Between a robot's elbow and wrist, two metal collars stand with their shoulders 380.2 mm apart, and this part spans the distance. Each collar has a lap of Ø80.4, 25 mm long, that will be bonded inside it, with two opposite Ø4 pins 8 mm from the shoulder. All four pins lie in one plane, so that the joints stand parallel. Hose clips of Ø85 bore grip the outside. An emergency stop bends the part with up to 400 N m. In normal work 125 N acts about 250 mm beyond its wrist end, and it should then sag less than 0.2 mm. Cost counts for more than the last 300 g. 4,000 a year.

A plain tube does this, and the clips fix its outside at Ø85. Carbon fibre would save under 300 g, so I take extruded 6063-T6 with a 2.5 mm wall, which weighs 0.65 kg.

An extruded bore is not true enough for a bond. Each end is therefore bored to Ø80.6 H9, 26 mm deep, which leaves 0.1 mm a side for adhesive and 2.2 mm of wall. At this thinner section 400 N m gives 400,000 / 11,550 = 35 MPa beside the pin holes, well within the alloy. The bond sees 400,000 / (π × 40.2² × 25) = 3.2 MPa.

For sag, the 125 N force gives 0.06 mm over the length and its moment from beyond the end another 0.06, about 0.12 mm together. The Ø4.1 pin holes at both ends are drilled in one jig, since an error between them would twist the wrist against the elbow. Their play on the Ø4 pins, 0.05 mm a side, could still do so by 2 × 0.05 / 41.4 = 0.0024, or 0.14°. Both collars must therefore be turned the same way, seen from one end, until their pins bear, and held so while the adhesive sets; the play then cancels.

The part in FreeCAD (millimetres):

```python
"""Forearm tube."""

import math
import FreeCAD as App
import Part
from FreeCAD import Vector

FOREARM = 571.55
WRIST_LINK = 119.85
LEAD_IN = 0.5
SMALL_PORT = WRIST_LINK - 54.5
FORE_R = 42.5
FORE_WALL = 2.5
LAP = 25
TUBE_SKIM = 0.3
LINK_PIN = 4
LINK_PIN_Z = 8
LINK_PINS = (0, 180)
FOREARM_COLLAR = 36
WRIST_COLLAR = 18
BEND_PORT = 72
FORE_TUBE = FOREARM - BEND_PORT - SMALL_PORT - FOREARM_COLLAR - WRIST_COLLAR


def polar(r, angle, z=0):
    return Vector(r * math.cos(math.radians(angle)), r * math.sin(math.radians(angle)), z)


def lap_seat(tube_r, wall):
    return tube_r - wall + TUBE_SKIM


def link_pin_holes(r, z, d):
    lead, depth = 0.5, 3.5
    return [Part.makeCylinder(d / 2, lead + depth, polar(r + lead, a, z), polar(-1, a)) for a in LINK_PINS]


def tube_section(r, wall, length):
    seat, deep = lap_seat(r, wall), LAP + 1
    points = [(seat, LEAD_IN), (seat + LEAD_IN, 0), (r, 0), (r, length), (seat + LEAD_IN, length), (seat, length - LEAD_IN),
              (seat, length - deep), (r - wall, length - deep - 1), (r - wall, deep + 1), (seat, deep)]
    return Part.Face(Part.makePolygon([Vector(x, 0, z) for x, z in points + points[:1]]))


def tube_holes(r, length):
    """Both ends are drilled in one jig. The pins' play of 0.05 a side could turn the joints of a link 0.14 degrees out of parallel, so both collars are bonded turned the same way against their pins."""
    return [hole for z in (LINK_PIN_Z, length - LINK_PIN_Z) for hole in link_pin_holes(r, z, LINK_PIN + 0.1)]


section = tube_section(FORE_R, FORE_WALL, FORE_TUBE)
holes = tube_holes(FORE_R, FORE_TUBE)

piece = section.revolve(Vector(0, 0, 0), Vector(0, 0, 1), 360)
result = piece.cut(holes)
Part.show(result)
```
